Two of these in each balancing machine, 120 a year, carry the rotor supports along the bed and are then clamped to it. The ways lie 220 to 405 mm to either side of the bed's middle, each with a 22 mm T-slot 305 mm out; a rack lies level with them 190 to 220 mm in front of the middle, under a 72 x 54 mm pinion whose 25 mm shaft runs 30 mm above the ways, from the front edge to 135 mm before the middle, in 32 mm bushes; 495 mm above the ways stands a frame's foot, 104 x 640 mm with four 17.5 mm holes, 64 x 602 mm apart. The rotor presses with 17.7 kN and may pull sideways with 8.5 kN, 1,235 mm above the ways; metal dust falls on them, and two supports must come within 350 mm of each other. In each T-slot slides a clamp bar with two M20 threads, 256 mm apart. A sensor's cable climbs the rear of each support, in a saddle held by one M4 screw.

Side force must not rock the support, so I make a hollow iron casting, 810 mm wide at the bed and 640 mm at the top, with 18 mm walls. It is sand cast, stress relieved and milled. Along the bed it is 300 mm long, so two supports can stand 300 mm apart.

Sideways, 8.5 x 1.235 = 10.5 kN m acts on the clamps. Over 610 mm between the slots that is 17 kN, shared by two M20 screws. Their heads are sunk in the 105 mm high foot.

The soles over the ways are 60 mm thick. The front one holds the shaft's outer bush, and a rib behind the pinion holds the inner one. Between the ways the underside is cut back 5 mm, or it would rub on the rack. Only the front slot guides, by a key in a 160 mm seat. Felt grooves run along both ends of each sole against dust, and oil holes run into them. The 45 mm thick head has room for M16 threads 34 mm deep.

The model, in FreeCAD:

```python
"""Pedestal base."""

import FreeCAD as App
import Part
from FreeCAD import Vector

X, Y, Z = Vector(1, 0, 0), Vector(0, 1, 0), Vector(0, 0, 1)
DOWN = Vector(0, 0, -1)
SIDES = (-1, 1)
CAST_R = 6
CLOSE = {8: 8.4, 10: 10.5, 12: 12.5, 16: 16.5, 20: 20.5}  # holes that locate their screw
COUNTERBORE = {8: 15, 10: 22, 12: 20, 20: 33}  # DIN 974; the M10 has a washer
PITCH = {3: 0.5, 4: 0.7, 5: 0.8, 6: 1, 8: 1.25, 10: 1.5, 12: 1.75, 16: 2, 20: 2.5}
TAP_DRILL = {3: 2.5, 4: 3.3, 5: 4.2, 6: 5, 8: 6.8, 10: 8.5, 12: 10.2, 16: 14, 20: 17.5}
TAP_RUNOUT = 3  # pitches of drilled hole under a blind thread
BED_H = 180
BED_TOP = 405
WAY_Y = 220
SLOT_Y = 305
SLOT_THROAT = 22
END_PLAY = 0.2
FOOT_HALF, FOOT_TOP, FLARE_HALF, NECK_Z, BASE_TOP = 150, 285, 118, 595, 675
COLUMN_HALF, COLUMN_Y = 52, 320
BASE_WALL, BASE_SOLE, BASE_HEAD = 18, 60, 45
CLAMP_X, CLAMP_SEAT = 128, 264
WIPER_X = 143.5
WIPER_Y = (238, 402)
WIPER_W = 6
WIPER_GROOVE = 5
OILER_X = 138
OILER_Y = 365
OILER_D = 10
OILERS = [(s * OILER_X, t * OILER_Y) for s in SIDES for t in SIDES]
TRAVERSE_Z = 210
TRAVERSE_Y = (-455, -135)
PINION_Y = -219
PINION_L = 54
BUSH_D = 32
GUIDE_KEY_L = 160
GUIDE_KEY_Z = (-12, 6)
GUIDE_SCREW_X = 50
FOOT_SCREW_X, FOOT_SCREW_Y = 32, 301
SADDLE_SCREW = 13
BASE_SLOPE = Vector(0, COLUMN_Y - BED_TOP, BASE_TOP - FOOT_TOP).normalize()


def both(half):
    return (-half, half)


def grid(xs, ys, zs):
    return [Vector(x, y, z) for x in xs for y in ys for z in zs]


def block(x, y, z):
    return Part.makeBox(x[1] - x[0], y[1] - y[0], z[1] - z[0], Vector(x[0], y[0], z[0]))


def drill(d, places, way, depth):
    return [Part.makeCylinder(d / 2, depth, at, way) for at in places]


def tap(d, places, way, depth):
    """Blind tapped holes."""
    return drill(d, places, way, depth) + drill(TAP_DRILL[d], places, way, depth + TAP_RUNOUT * PITCH[d])


def symmetric(across, along, points, half):
    """Prism along an axis, its profile given by the points of one half."""
    profile = [*points, *[(-u, v) for u, v in reversed(points)]]
    corners = [across * u + Z * v - along * half for u, v in profile]
    return Part.Face(Part.makePolygon(corners + corners[:1])).extrude(along * (2 * half))


def slot(a, b, width, depth):
    """Upright slot between two end centres."""
    tip = (b - a).normalize() * (width / 2)
    side = Z.cross(tip)
    edges = [
        Part.LineSegment(a - side, b - side),
        Part.Arc(b - side, b + tip, b + side),
        Part.LineSegment(b + side, a + side),
        Part.Arc(a + side, a - tip, a - side),
    ]
    return Part.Face(Part.Wire([e.toShape() for e in edges])).extrude(Z * depth)


def pedestal_base_casting():
    foot, neck, top = (z - BED_H for z in (FOOT_TOP, NECK_Z, BASE_TOP))
    wall, rib = BASE_WALL, (PINION_Y + PINION_L + END_PLAY, TRAVERSE_Y[1])

    room = symmetric(X, Y, [(FLARE_HALF - wall, 0), (FLARE_HALF - wall, foot), (COLUMN_HALF - wall, neck), (COLUMN_HALF - wall, top - BASE_HEAD)], BED_TOP)
    ceiling = [e for e in room.Edges if e.CenterOfMass.z > top - BASE_HEAD - 0.01 and e.Length > 2 * BED_TOP - 0.01]
    room = room.makeFillet(2 * CAST_R, ceiling)
    core = room.common(symmetric(Y, X, [(WAY_Y + 15, 0), (WAY_Y + 15, BASE_SOLE), (BED_TOP - wall, BASE_SOLE), (BED_TOP - wall, foot), (COLUMN_Y - wall, top)], FOOT_HALF))
    window = block(both(FOOT_HALF - wall), both(WAY_Y + 15), (0, foot - wall))
    upright = [e for e in window.Edges if abs(e.Vertexes[0].Z - e.Vertexes[1].Z) > 1]
    core = core.fuse(window.makeFillet(2 * CAST_R, upright)).removeSplitter()

    casting = symmetric(X, Y, [(FOOT_HALF, 0), (FOOT_HALF, foot), (FLARE_HALF, foot), (COLUMN_HALF, neck), (COLUMN_HALF, top)], BED_TOP)
    casting = casting.common(symmetric(Y, X, [(BED_TOP, 0), (BED_TOP, foot), (COLUMN_Y, top)], FOOT_HALF))
    casting = casting.cut(core)
    casting = casting.fuse(block(both(FOOT_HALF), rib, (0, BASE_SOLE))).removeSplitter()  # carries the inner bush
    casting = casting.cut(block(both(FOOT_HALF), both(WAY_Y + 3), (0, 5)))  # clears the rack
    return casting.removeSplitter()


foot = FOOT_TOP - BED_H
cuts = drill(BUSH_D, [Vector(0, -BED_TOP, TRAVERSE_Z - BED_H)], Y, BED_TOP + TRAVERSE_Y[1])
cuts += drill(CLOSE[20], grid(both(CLAMP_X), both(SLOT_Y), [0]), Z, foot)  # close, for the screws take the clamp bars along
cuts += drill(COUNTERBORE[20], grid(both(CLAMP_X), both(SLOT_Y), [CLAMP_SEAT - BED_H]), Z, foot)
key_end = (GUIDE_KEY_L - SLOT_THROAT) / 2
cuts.append(slot(Vector(-key_end, -SLOT_Y, 0), Vector(key_end, -SLOT_Y, 0), SLOT_THROAT, GUIDE_KEY_Z[1]))
cuts += tap(8, grid(both(GUIDE_SCREW_X), [-SLOT_Y], [GUIDE_KEY_Z[1]]), Z, 20)
cuts += tap(16, grid(both(FOOT_SCREW_X), both(FOOT_SCREW_Y), [BASE_TOP - BED_H]), DOWN, 34)  # they take eye bolts for lifting, too
cuts += drill(OILER_D, [Vector(x, y, foot) for x, y in OILERS], DOWN, foot)
for s in SIDES:
    for t in SIDES:
        start = Vector(s * WIPER_X, t * (WIPER_Y[0] + WIPER_W / 2), 0)
        end = Vector(s * WIPER_X, t * (WIPER_Y[1] - WIPER_W / 2), 0)
        cuts.append(slot(start, end, WIPER_W, WIPER_GROOVE))
saddle = Vector(0, BED_TOP, foot) + BASE_SLOPE * (25 + SADDLE_SCREW)
cuts += tap(4, [saddle], X.cross(BASE_SLOPE), 9)

base = pedestal_base_casting()
for tool in cuts:
    base = base.cut(tool)

result = base.removeSplitter()
Part.show(result)
```
